- One of four corner posts in a delivery robot's body, between floor plate and top plate; 8,000 a year.
- Datum: the post's axis and the floor plate's top.
- Floor plate: an M5 × 16 screw comes up through a 5.3 hole in 3.04 of steel, on the axis. Two 5 mm dowels stand 9 high, 9 to each side of the axis along y. Screw and dowels must place the post and keep it from turning.
- Top plate: underside at 554.96, 4.76 thick, M5 × 16 screw from above.
- A shelf bracket lies against the face toward the robot's middle, along x. An M5 screw holds it 193 up, and its lower edge must rest at 177.9, whatever the screw's friction.
- The shelf's load of about 120 N is shared by four posts.
- Between 307 and 312 up, a plate's corner leaves 10.7 from the axis along x and y.

A 20 × 20 grooved extrusion in 6063 answers most of this list as it comes off the saw. The 20 mm square leaves 0.7 at the plate's corner.

The grooves open 5.2 wide. The two floor dowels enter opposite grooves with 0.1 a side, so they place the post along x and stop it turning; along y the screw in its 5.3 hole places it. No machining is needed for that. The groove on the inner face takes a nut for the bracket's M5 screw at any height.

A groove nut alone holds by friction, so the bracket could slip. A 3.98 hole is therefore reamed across the post, 175.9 up, for a 4 mm pin pressed in. The pin's top is at 177.9, where the bracket must rest. Its share is only about 30 N.

The profile's 4.2 core hole is tapped M5, 16 deep, at both ends. The screws reach in 13 and 11. Sawn length is 554.96, which sets the top plate's height.

CAD program (OpenSCAD, mm):

```openscad
// Upright.

$fn = 96;

WALL = 3;
BAY_FLOOR = 510;
LINER_FOOT = 7;
PLATE = 3.04;
FLOOR_Z = 282;
TOP_Z = 840;
FLOOR_TOP = FLOOR_Z + PLATE;
UPRIGHT = 20;
UPRIGHT_THREAD = 16;
UPRIGHT_L = TOP_Z - FLOOR_TOP;
GROOVE_LIP = 1.8;
GROOVE_W = 5.2;
BEARER_LEGS = [28, 34];
SHELF_TOP = BAY_FLOOR - WALL - LINER_FOOT;
BEARER_TOP = SHELF_TOP - PLATE;
SEAT_PIN = [4, 20];
SEAT_PIN_Z = BEARER_TOP - BEARER_LEGS[1] - SEAT_PIN[0] / 2;
DOWEL_PRESS = 0.02;
eps = 0.01;

// Profile 20 x 20 with four grooves for 5 mm slot nuts.
module upright_section() {
    face = UPRIGHT / 2;
    corner = 1.5;
    groove = [
        [face + 1, GROOVE_W / 2],
        [face - GROOVE_LIP, GROOVE_W / 2],
        [face - GROOVE_LIP, 5.4],
        [6.6, 5.4],
        [3.7, 2.5]
    ];
    other_half = [for (i = [len(groove) - 1 : -1 : 0]) [groove[i][0], -groove[i][1]]];

    difference() {
        offset(r = corner) square(UPRIGHT - 2 * corner, center = true);
        for (a = [0 : 90 : 270])
            rotate(a) polygon(concat(groove, other_half));
        circle(r = 2.1);
    }
}

module upright() {
    difference() {
        linear_extrude(height = UPRIGHT_L) upright_section();

        for (z = [-eps, UPRIGHT_L - UPRIGHT_THREAD])
            translate([0, 0, z])
                cylinder(d = 5, h = UPRIGHT_THREAD + eps);

        translate([0, 0, SEAT_PIN_Z - FLOOR_TOP])
            rotate([0, 90, 0])
                cylinder(d = SEAT_PIN[0] - DOWEL_PRESS, h = UPRIGHT + 2 * eps, center = true);
    }
}

upright();
```
